- Job: the picture field of a box lid, painted by hand and then handled for decades.
- Frame: four mitred maple mouldings, trimmed to fit round this piece. Their lips enclose 187 x 277 mm and stand 3 mm above a ledge 18.5 mm wide; the opening inside the ledge is 150 x 240 mm. The ledge is 7 mm thick.
- The top must lie flush with the lips, and the piece should tie the frame together.
- Support: along one long side the lid rests on a wall, whose inner edge is 91 mm from the field's centreline. Along the other, hinge pins hold it up, 102.5 mm from that line.
- Load: a hand leans anywhere on the field with 100 N, spread over about 100 mm of its length.
- Below: a felt lining 2 mm thick goes inside the opening and may not hang below the frame.
- Air: 35 to 60% humidity over the year. The painted ground may not crack.

Needed: 200 a year.

A solid maple board 187 mm wide would move about 2.6 mm over the year, cup, and crack the paint. Maple-faced plywood stays flat and still gives the painter a maple ground. The frame's lips hide its plies.

The sheet is 6 mm thick, a stock size, routed face down and rebated underneath. The upper 3 mm measure 187 x 277 mm and lap the ledge, which gives a broad glue face all round. The lower 3 mm drop into the opening with 0.1 mm of room a side. The underside is then 4 mm above the frame's, enough for the felt.

For strength I take a strip 100 mm wide over the 193.5 mm span. With the hand in the middle it sees 47 x 102.5 / 600 = 8 MPa. The 3 mm lap is the weak place: with the hand over it on the hinged side, 27.5 mm from the pins, it sees 86 x 27.5 / 150 = 16 MPa. Plywood takes at least twice the first. The lap's strength depends on which plies are left, so it is to be tested.

The part in FreeCAD (millimetres):

```python
"""Lid panel. Rebated underneath, so that it laps the mouldings' ledge."""

import FreeCAD as App
import Part
from FreeCAD import Vector

BODY_W = 200
BODY_L = 290
FIT = 0.2
LID_OVERHANG = 5
LID_STEP = 8.5
LIP_W = 3
FRAME_W, PANEL_T, LAP_T = 30, 6, 3  # a framed plywood lid stays flat where a free board would cup
LID_W, LID_L = BODY_W + 2 * LID_OVERHANG, BODY_L + 2 * LID_OVERHANG
PANEL_INSET = LID_STEP + LIP_W
PANEL_W, PANEL_L = LID_W - 2 * PANEL_INSET, LID_L - 2 * PANEL_INSET
RECESS_W, RECESS_L = LID_W - 2 * FRAME_W, LID_L - 2 * FRAME_W


def centred_box(w, l, h, z):
    return Part.makeBox(w, l, h, Vector(-w / 2, -l / 2, z))


panel = (
    centred_box(RECESS_W - FIT, RECESS_L - FIT, PANEL_T - LAP_T, 0)
    .fuse(centred_box(PANEL_W, PANEL_L, LAP_T, PANEL_T - LAP_T))
    .removeSplitter()
)

result = panel
Part.show(result)
```
